Inside a hollow piston rod, a fixed post has to turn the rod as it slides: from its lowest point the rod rises 14.5 mm straight, then turns 90° anticlockwise, seen from above, over the next 14.3 mm. Heights run from the floor on which the post stands: below it are a 9 mm bore 14 mm deep, which must not leak air at 7 bar, and an M5 cone-point screw from the side at −9 mm; above it the rod's 12.4 mm cavity ends at 44 mm when lowest, and carries three 5.953 mm balls, evenly spaced on a 14.05 mm circle, whose centres start at 11.3 mm. A loose ring of 20 mm bore backs the balls. A rod blocked in mid-turn puts 4.1 N m on the post, its free turn in the straight part should stay under 1° each way, and 2,000 posts are used yearly.

Rolling balls under a blocked load need a hard surface, so the post is 100Cr6. It is turned on ground bar, its three tracks are milled, and it is induction-hardened and polished.

- **Size:** 12 mm clears the cavity by 0.2 mm all round. The post ends at 43 mm, 1 mm short of the cavity's end.
- **Tracks:** they are about 2 mm deep, with R3.2 flanks that a loaded ball touches at 45°. R5 bends join the straights to a 44° helix, so the turn starts gently.
- **Play:** 0.06 mm to each side in the straights is 0.5° at the ball circle, which leaves room for play in the ball seats.
- **Ends:** the tracks run on past the ball's travel, so they never act as stops.
- **Foot:** it is ground to 8.96 mm. An O-ring groove above the screw leaves a 6.7 mm neck, at 69 MPa shear under 4.1 N m. Three dimples let the screw seat under any track.

CAD program (CadQuery, mm):

```python
"""Cam post. z = 0 is the foot's lower end, 13.5 mm below the floor on which the post stands.

RECESS_Z (that floor), ROD_Z, POST_Z and SCREW_Z count from the clamp's underside, 18.5 mm below the floor.
"""

from math import asin, atan2, cos, degrees, hypot, radians, sin, sqrt, tan
import cadquery as cq

EDGE = 0.3  # broken edges
PULL_STROKE = 14.5  # straight
SWING_STROKE = 14.3
SWING = 90  # clockwise going down
CAP_H = 16.0
SPIGOT_H = 10.5
RECESS_DEPTH = 8.0
CAP_L = CAP_H + SPIGOT_H
RECESS_Z = CAP_L - RECESS_DEPTH
STATIC_GROOVE_W = 2.1
STATIC_GROOVE_DEPTH = 1.15  # from the bore that it seals in
HEEL_H = 1.0  # of the rod's heel, which stands on the floor when lowest
ROD_THREAD_L = 6.0
CAGE_L = 8.6
CAGE_Z = HEEL_H + ROD_THREAD_L
BALL_Z = CAGE_Z + CAGE_L / 2
ROD_Z = RECESS_Z
BALL_D = 5.953  # 15/64 in
BALL_COUNT = 3
RING_ID = 20.0  # of the ring that backs the balls; paired with the post, 0.06 to 0.1 over its size across the balls
BALL_CIRCLE_R = (RING_ID - BALL_D) / 2
POST_SEAT_D = 9.0
FOOT_D = 8.96
FOOT_L = 13.5  # the shoulder above it stands on the floor
POST_D = 12.0
POST_L = 56.5
POST_CHAMFER = 0.5
POST_TIP = 1.0  # leads into the rod
POST_GROOVE_Z = 9.0
POST_Z = RECESS_Z - FOOT_L
FLANK_R = 3.2
FLOOR_R = 2.5
CONTACT_ANGLE = 45  # of a loaded ball, from the floor
TRACK_PLAY = 0.06  # to each side in the straights; with the seat's, the rod turns 0.7 degrees each way
HELIX_PLAY = 0.08  # takes up the lead error between the three helices
BEND_R = 5.0  # unrolled at the ball circle
BEND_OVERLAP = 0.6  # past each end of the swing, where a bend strays less than the play
TRACK_RUN_ON = 1.0  # below the lowest ball position
TRACK_RUN_OUT = 5.0
TRACK_DEPTH = POST_D / 2 - BALL_CIRCLE_R + FLANK_R
TRACK_Z = ROD_Z + BALL_Z - POST_Z
CAM_FROM = PULL_STROKE - BEND_OVERLAP
CAM_RISE = SWING_STROKE + 2 * BEND_OVERLAP
CAM_RUN = radians(SWING) * BALL_CIRCLE_R
HELIX_ANGLE = atan2(CAM_RUN - 2 * BEND_R, CAM_RISE) + asin(2 * BEND_R / hypot(CAM_RUN - 2 * BEND_R, CAM_RISE))  # radians
BEND_L = BEND_R * sin(HELIX_ANGLE)
SCREW_D = 5
SCREW_Z = 9.5
DIMPLE_APEX_R = 2.3  # from the post's axis


def turned(outline):
    """A turned shape about Z, from its corners as (diameter, z)."""
    return (
        cq.Workplane("XZ")
        .polyline([(d / 2, z) for d, z in outline])
        .close()
        .revolve(360, (0, 0, 0), (0, 1, 0))
    )


def groove(inner, outer, z, width):
    """The room of a square groove that starts at z."""
    return turned([(inner, z), (outer, z), (outer, z + width), (inner, z + width)])


def swing_at(lift):
    """The cam law: the rod's angle at a lift above its lowest point."""
    def aside(s):
        bent = min(s, BEND_L)
        return BEND_R - sqrt(BEND_R ** 2 - bent ** 2) + (s - bent) * tan(HELIX_ANGLE)

    up = min(max(lift - CAM_FROM, 0), CAM_RISE)
    return degrees((aside(up) if up < CAM_RISE / 2 else CAM_RUN - aside(CAM_RISE - up)) / BALL_CIRCLE_R)


def play_at(lift):
    """The ball's side play, which changes along the bends."""
    into = min(max(min(lift - CAM_FROM, CAM_FROM + CAM_RISE - lift) / BEND_L, 0), 1)
    return TRACK_PLAY + (HELIX_PLAY - TRACK_PLAY) * into


def track_plane(lift):
    """The plane square to the first track at the ball's centre, with x outward; below the stroke it curves out of the post."""
    def centre(s):
        radius = BALL_CIRCLE_R + TRACK_DEPTH * (max(-s - TRACK_RUN_ON, 0) / TRACK_RUN_OUT) ** 2
        angle = radians(swing_at(s) - SWING / 2)
        return cq.Vector(radius * cos(angle), radius * sin(angle), TRACK_Z + s)

    at, along = centre(lift), (centre(lift + 0.01) - centre(lift - 0.01)).normalized()
    outward = cq.Vector(at.x, at.y, 0)
    return cq.Plane(origin=at, xDir=outward - along * outward.dot(along), normal=along)


def track_lifts(step):
    """Even steps from the track's run-out to past the post's top."""
    first, last = -TRACK_RUN_ON - TRACK_RUN_OUT - 1, POST_L - TRACK_Z + 0.5
    return [first + k * step for k in range(round((last - first) / step) + 1)]


def flank_point(angle, play, off=0.0):
    """In the track's plane: the point of its +y flank at an angle from the floor, or one that stands off it."""
    spare, contact, reach = FLANK_R - BALL_D / 2, radians(CONTACT_ANGLE), FLANK_R - off
    return spare * cos(contact) - reach * cos(radians(angle)), play - spare * sin(contact) + reach * sin(radians(angle))


def floor_angle(play):
    """Where the flanks run into the round floor."""
    return degrees(asin(-flank_point(0, play)[1] / (FLANK_R - FLOOR_R)))


def track_section(plane, play):
    """Two hollow flanks that hug the ball, and a floor that clears it."""
    (x, y), (mid_x, mid_y), (rim_x, rim_y) = (flank_point(angle, play) for angle in (floor_angle(play), CONTACT_ANGLE, 80))
    floor = flank_point(floor_angle(play), play, FLOOR_R)[0] - FLOOR_R
    return (
        cq.Workplane(plane)
        .moveTo(rim_x, -rim_y)
        .threePointArc((mid_x, -mid_y), (x, -y))
        .threePointArc((floor, 0), (x, y))
        .threePointArc((mid_x, mid_y), (rim_x, rim_y))
        .lineTo(0.5, 0)
        .close()
        .val()
    )


def ball_track():
    """The room of one track."""
    return cq.Solid.makeLoft([track_section(track_plane(lift), play_at(lift)) for lift in track_lifts(0.5)])


track = ball_track()
dimple = cq.Solid.makeCone(
    0, SCREW_D / 2, SCREW_D / 2, cq.Vector(DIMPLE_APEX_R, 0, SCREW_Z - POST_Z), cq.Vector(1, 0, 0))

post = turned([
    (0, 0), (FOOT_D - 2 * POST_CHAMFER, 0), (FOOT_D, POST_CHAMFER), (FOOT_D, FOOT_L),
    (POST_D - 2 * EDGE, FOOT_L), (POST_D, FOOT_L + EDGE), (POST_D, POST_L - POST_TIP), (POST_D - 2 * POST_TIP, POST_L), (0, POST_L)])
post = post.cut(groove(POST_SEAT_D - 2 * STATIC_GROOVE_DEPTH, POST_SEAT_D, POST_GROOVE_Z, STATIC_GROOVE_W))
# Each track, with a dimple under the middle of its helix
for k in range(BALL_COUNT):
    turn = cq.Location(cq.Vector(0, 0, 0), cq.Vector(0, 0, 1), k * 360 / BALL_COUNT)
    post = post.cut(track.moved(turn)).cut(dimple.moved(turn))

result = post
```
